The second belt stage of a mixer drive needs its large pulley. An A-section V-belt, 13 × 8 mm, comes from a pulley 75 mm in outside diameter turning at 388 rpm; yours should turn at about 94.

Work rearward from the front face, which bears on a spacer, 28 mm in outside diameter, beside the shaft's bearing. The belt's middle plane is at 10 mm. The shaft is 20 mm in diameter for 39 mm, with a 6 × 6 × 25 key centred at 20 mm and standing 2.5 mm proud. Then comes an M16 thread, whose nut and 30 mm washer must clamp the pulley. A guard surrounds it, 170 mm in inside radius, with its back wall at 87 mm.

Running torque is 37.5 N m; a stalled drum can bring 111 N m. The shaft sits high on a machine that one person wheels about, so weight counts. Outdoors, dusty. 1,500 a year.

With the belt's pitch line 3 mm below the rims, 290 mm outside gives 284/69 = 4.1:1, or 94 rpm.

Up high, weight hurts, so the pulley is cast in A356 aluminium with six spokes instead of a full web. Each spoke is 12 mm thick and 20 mm wide at the front, which the mould's draft narrows to 18.7 mm at the back. If only half of them carry a stall, each takes at most 111/3 = 37 N m: 51 MPa.

The rim is 20 mm wide and 18 mm deep. Its groove is 12 mm deep, so the 8 mm belt grips by its flanks, and 38° suits this diameter. Front face of rim and hub are one plane, which puts the belt close to the bearing and gives the mould a flat side.

The 50 mm hub is 40 mm long, 1 mm more than the seat, so that the nut clamps it. Running, the key presses the keyway at 3,750 / (2.5 × 19) = 79 MPa. In a stall that would triple, too much for this alloy alone, so the nut's clamping must share the load. Tightened to 100 N m, the nut clamps with about 100/(0.2 × 0.016) = 31 kN; with a friction of 0.15 at a mean radius of 12 mm, the front face alone then holds 56 N m. That leaves the key 55 N m, or 116 MPa, so the casting must be heat-treated to T6, which yields at about 165 MPa; as cast, it yields at about 85. Rim, groove and bore are turned, and the keyway broached.

The model, in OpenSCAD:

```openscad
// Upper pulley.

$fn = 96;
RIM_FN = 240;  // for the large radii
ARC_STEPS = 24;
eps = 0.01;

B6204 = [20, 47, 14];
DRAFT = 3;
CAST_FILLET = 3;
KEY = 6;
KEY_RISE = 2.8;
BELT_WIDTH = 13;
GROOVE_DEPTH = 12;
RIM_WIDTH = 20;
RIM_DEPTH = 18;
UPPER_D = 290;
UPPER_HUB_D = 50;
UPPER_LENGTH = 40;
SPOKES = 6;
SPOKE_WIDTH = 20;
SPOKE_DEPTH = 12;

module keyed_bore(d, length, width = KEY) {
    translate([0, 0, -eps]) {
        cylinder(d = d, h = length + 2 * eps);
        translate([0, -width / 2, 0])
            cube([d / 2 + KEY_RISE, width, length + 2 * eps]);
    }
}

function groove_angle(d) = d <= 118 ? 34 : 38;  // ISO 4183

// Corners of a belt's groove at the rim of diameter d, open outward.
function vee(d, z, depth, angle) =
    let (floor_w = BELT_WIDTH / 2 - depth * tan(angle / 2))
    [
        [d / 2, z - BELT_WIDTH / 2],
        [d / 2 + eps, z - BELT_WIDTH / 2],
        [d / 2 + eps, z + BELT_WIDTH / 2],
        [d / 2, z + BELT_WIDTH / 2],
        [d / 2 - depth, z + floor_w],
        [d / 2 - depth, z - floor_w]
    ];

module groove(d, z) {
    rotate_extrude($fn = RIM_FN)
        polygon(vee(d, z, GROOVE_DEPTH, groove_angle(d)));
}

function polar(r, a) = r * [cos(a), sin(a)];

function arc(centre, r, from, to, first = 0, last = ARC_STEPS) =
    [for (i = [first:last]) centre + polar(r, from + (to - from) * i / ARC_STEPS)];

// Outline of the window between two spokes, with rounded corners, widened by grow.
function window(inner, outer, fillet, grow) =
    let (
        pitch = 360 / SPOKES,
        r_in = inner + fillet,
        r_out = outer - fillet,
        a_in = asin((SPOKE_WIDTH / 2 + fillet) / r_in),
        a_out = asin((SPOKE_WIDTH / 2 + fillet) / r_out),
        r = fillet + grow
    )
    concat(
        arc(polar(r_in, a_in), r, 180 + a_in, 270),
        arc(polar(r_out, a_out), r, -90, a_out),
        arc([0, 0], outer + grow, a_out, pitch - a_out, 1, ARC_STEPS - 1),
        arc(polar(r_out, pitch - a_out), r, pitch - a_out, pitch + 90),
        arc(polar(r_in, pitch - a_in), r, pitch + 90, pitch + 180 - a_in),
        arc([0, 0], inner - grow, pitch - a_in, a_in, 1, ARC_STEPS - 1)
    );

// Drafted opening, widening rearward.
module opening(inner, outer, fillet) {
    z0 = -eps;
    z1 = SPOKE_DEPTH + eps;
    front = window(inner, outer, fillet, z0 * tan(DRAFT));
    rear = window(inner, outer, fillet, z1 * tan(DRAFT));
    n = len(front);
    polyhedron(
        points = concat(
            [for (p = front) [p[0], p[1], z0]],
            [for (p = rear) [p[0], p[1], z1]]
        ),
        faces = concat(
            [[for (i = [0:n - 1]) i]],
            [[for (i = [0:n - 1]) 2 * n - 1 - i]],
            [for (i = [0:n - 1]) let (j = (i + 1) % n) [i, i + n, j + n, j]]
        )
    );
}

// Rim, spokes and hub, flat on the front face at z = 0; z runs rearward.
module pulley_casting(d, hub_d, length) {
    rim = d / 2 - RIM_DEPTH;
    foot = hub_d / 2 + 3;
    rise = (RIM_WIDTH - SPOKE_DEPTH) * tan(DRAFT);

    difference() {
        rotate_extrude($fn = RIM_FN) {
            offset(r = -CAST_FILLET, $fn = 48)
                offset(delta = CAST_FILLET)
                    polygon([
                        [hub_d / 4, 0], [d / 2, 0], [d / 2, RIM_WIDTH],
                        [rim + rise, RIM_WIDTH], [rim, SPOKE_DEPTH], [foot + 1, SPOKE_DEPTH],
                        [foot + 1 - rise, RIM_WIDTH], [hub_d / 4, RIM_WIDTH]
                    ]);
            square([hub_d / 2, length]);
        }
        for (i = [0:SPOKES - 1])
            rotate(i * 360 / SPOKES)
                opening(foot + 8, rim - 5, 2 * CAST_FILLET);
    }
}

difference() {
    pulley_casting(UPPER_D, UPPER_HUB_D, UPPER_LENGTH);
    groove(UPPER_D, RIM_WIDTH / 2);
    keyed_bore(B6204[0], UPPER_LENGTH);
}
```
